We need 60 large gears a year for a punch press, each driving the crank at 65 rpm from a hardened pinion of 17 teeth, module 8, 8 degrees right-hand helix and 80 mm width, 420.1 mm away. Taking the middle of the teeth as datum, the gear carries a pressed-in clutch sleeve of 130 mm with a 32 x 18 mm key, and on either side of it a 130 mm bronze bush; the inner bush's flange bears on the hub 80 mm inboard, while the outer one's, 145 mm across and 4 mm thick, ends flush with the hub face 48 mm outboard, where a 204 mm grease cap is held by three M8 screws on a 166 mm circle. The gear idles between strokes, then passes 4,500 N m at each full blow and about 5,900 N m in an overload.

The centre distance calls for 87 teeth. At a pitch radius of 351 mm, the overload puts 5,900 / 0.351 = 16.8 kN on the teeth. With a face of 70 mm that is roughly 70 N/mm² at the root, which ductile iron GJS-600 carries without hardening. The face is 10 mm narrower than the pinion, so it stays covered if the two sit slightly out of line.

A wheel this size is cheapest as a sand casting, then turned, hobbed and broached. The rim keeps about 31 mm of iron under the teeth. A 20 mm web with six holes of 122 mm joins it to the hub, and the sides have a draft of one in ten.

The hub is 220 mm across. That leaves 45 mm round the bore, enough for the keyway and for the M8 threads outside the flange recess of 146 mm.

CAD program (FreeCAD, mm):

```python
"""Main gear. z = 0 is the middle of the teeth."""

import FreeCAD as App
import Part
from FreeCAD import Vector
from math import acos, atan, cos, degrees, pi, radians, sin, tan

RIGHT, LEFT = SIDES = (-1, 1)
HUB_END = 385
MODULE = 8
HELIX = 8
GEAR_TEETH = 87
BACKLASH = 0.25
MESH_Y = 337
GEAR_W = 70
RIM_D, GEAR_WEB, WHEEL_DRAFT = 620, (318, 338), 0.1
GEAR_HOLE, GEAR_HOLE_PCD = 122, 410
HUB_D, HUB_BORE, HUB_Y, BUSH_RECESS = 220, 130, (257, HUB_END), (146, 4)
CAP_PCD = 166
CAP_THREAD_L = 18
THREAD_PITCH = {8: 1.25}
KEY_W, KEY_RISE = 32, 7.4


def polar(r, angle, z=0):
    return Vector(r * cos(radians(angle)), r * sin(radians(angle)), z)


def circle_of(d, n, start=0, z=0):
    return [polar(d / 2, start + 360 * k / n, z) for k in range(n)]


def turned(corners):
    """A half section of (r, z) or (r, z, radius), turned about z."""
    points = [Vector(c[0], 0, c[1]) for c in corners]
    ends, arcs = [], []
    for k, (c, p) in enumerate(zip(corners, points)):
        if len(c) == 3:
            u = (points[k - 1] - p).normalize()
            v = (points[(k + 1) % len(points)] - p).normalize()
            angle = u.getAngle(v) / 2
            start, end = p + u * (c[2] / tan(angle)), p + v * (c[2] / tan(angle))
            middle = p + (u + v).normalize() * (c[2] / sin(angle) - c[2])
            ends.append((start, end))
            arcs.append(Part.Arc(start, middle, end).toShape())
        else:
            ends.append((p, p))
            arcs.append(None)
    edges = []
    for k, arc in enumerate(arcs):
        if arc:
            edges.append(arc)
        edges.append(Part.LineSegment(ends[k][1], ends[(k + 1) % len(ends)][0]).toShape())
    return Part.Face(Part.Wire(edges)).revolve(Vector(0, 0, 0), Vector(0, 0, 1), 360)


def drill(d, depth, place):
    return Part.makeCylinder(d / 2, depth, place - Vector(0, 0, depth))


def tap(m, depth, place):
    """A blind metric thread, drilled three pitches deeper."""
    pitch = THREAD_PITCH[m]
    return [drill(m, depth, place), drill(round(m - pitch + 0.01, 1), depth + 3 * pitch, place)]


def toothed(teeth, width, hand):
    """A helical wheel about z, with a tooth on +x in its middle plane z = 0."""
    pitch = teeth * MODULE / cos(radians(HELIX)) / 2
    pressure = atan(tan(radians(20)) / cos(radians(HELIX)))
    base, root, tip = pitch * cos(pressure), pitch - 1.25 * MODULE, pitch + MODULE
    step = 360 / teeth
    twist = hand * degrees(width * tan(radians(HELIX)) / pitch)
    radii = [root + (tip - root) * (k / 5) ** 1.5 for k in range(6)]
    halves = [degrees(pi / 2 / teeth - BACKLASH / 2 / pitch + tan(pressure) - pressure - tan(acos(base / r)) + acos(base / r)) for r in radii]
    edges = []
    for k in range(teeth):
        a = k * step - twist / 2
        flanks = []
        for s in SIDES:
            flank = Part.BSplineCurve()
            flank.interpolate([polar(r, a + s * h) for r, h in zip(radii, halves)])
            flanks.append(flank.toShape())
        crest = Part.Arc(polar(tip, a - halves[-1]), polar(tip, a), polar(tip, a + halves[-1])).toShape()
        gap = Part.Arc(polar(root, a + halves[0]), polar(root, a + step / 2), polar(root, a + step - halves[0])).toShape()
        edges += [flanks[0], crest, flanks[1], gap]

    # The section runs straight up z and turns with the helix
    spine = Part.Wire(Part.LineSegment(Vector(0, 0, 0), Vector(0, 0, width)).toShape())
    helix = Part.Wire(Part.makeHelix(360 / abs(twist) * width, width, pitch, 0, twist < 0).Edges)
    pipe = Part.BRepOffsetAPI.MakePipeShell(spine)
    pipe.setAuxiliarySpine(helix, True, 0)
    pipe.add(Part.Wire(edges))
    pipe.build()
    pipe.makeSolid()
    return pipe.shape().translated(Vector(0, 0, -width / 2))


def wheel_side(hub, rim, hub_face, web_face, rim_face, blend):
    """One side of a cast wheel from hub to rim, with draft and blends, as (r, z)."""
    return [(hub, hub_face), (hub + abs(hub_face - web_face) * WHEEL_DRAFT, web_face, blend),
            (rim - abs(rim_face - web_face) * WHEEL_DRAFT, web_face, blend), (rim, rim_face)]


GEAR_SIDES = [wheel_side(HUB_D / 2, RIM_D / 2, hub - MESH_Y, web - MESH_Y, s * GEAR_W / 2, 12) for s, hub, web in zip(SIDES, HUB_Y, GEAR_WEB)]
GEAR_HOLES = circle_of(GEAR_HOLE_PCD, 6, z=-GEAR_W / 2)
CAP_SCREWS = circle_of(CAP_PCD, 3, 60, HUB_Y[1] - MESH_Y)

hub = [y - MESH_Y for y in HUB_Y]
rim, half = RIM_D / 2 + 10, GEAR_W / 2
centre = turned([(HUB_BORE / 2, hub[0]), *GEAR_SIDES[0], (rim, -half), (rim, half), *GEAR_SIDES[1][::-1], (HUB_BORE / 2, hub[1])])
for place in GEAR_HOLES:
    centre = centre.cut(Part.makeCylinder(GEAR_HOLE / 2, GEAR_W, place))
centre = centre.cut(drill(*BUSH_RECESS, Vector(0, 0, hub[1])))
keyway = Part.makeBox(KEY_W, HUB_BORE / 2 + KEY_RISE, hub[1] - hub[0], Vector(-KEY_W / 2, 0, hub[0]))
centre = centre.cut(keyway)
for place in CAP_SCREWS:
    for hole in tap(8, CAP_THREAD_L, place):
        centre = centre.cut(hole)

ring = toothed(GEAR_TEETH, GEAR_W, -1)
ring = ring.cut(Part.makeCylinder((RIM_D + 10) / 2, 2 * GEAR_W, Vector(0, 0, -GEAR_W)))

result = ring.fuse(centre).removeSplitter()
Part.show(result)
```
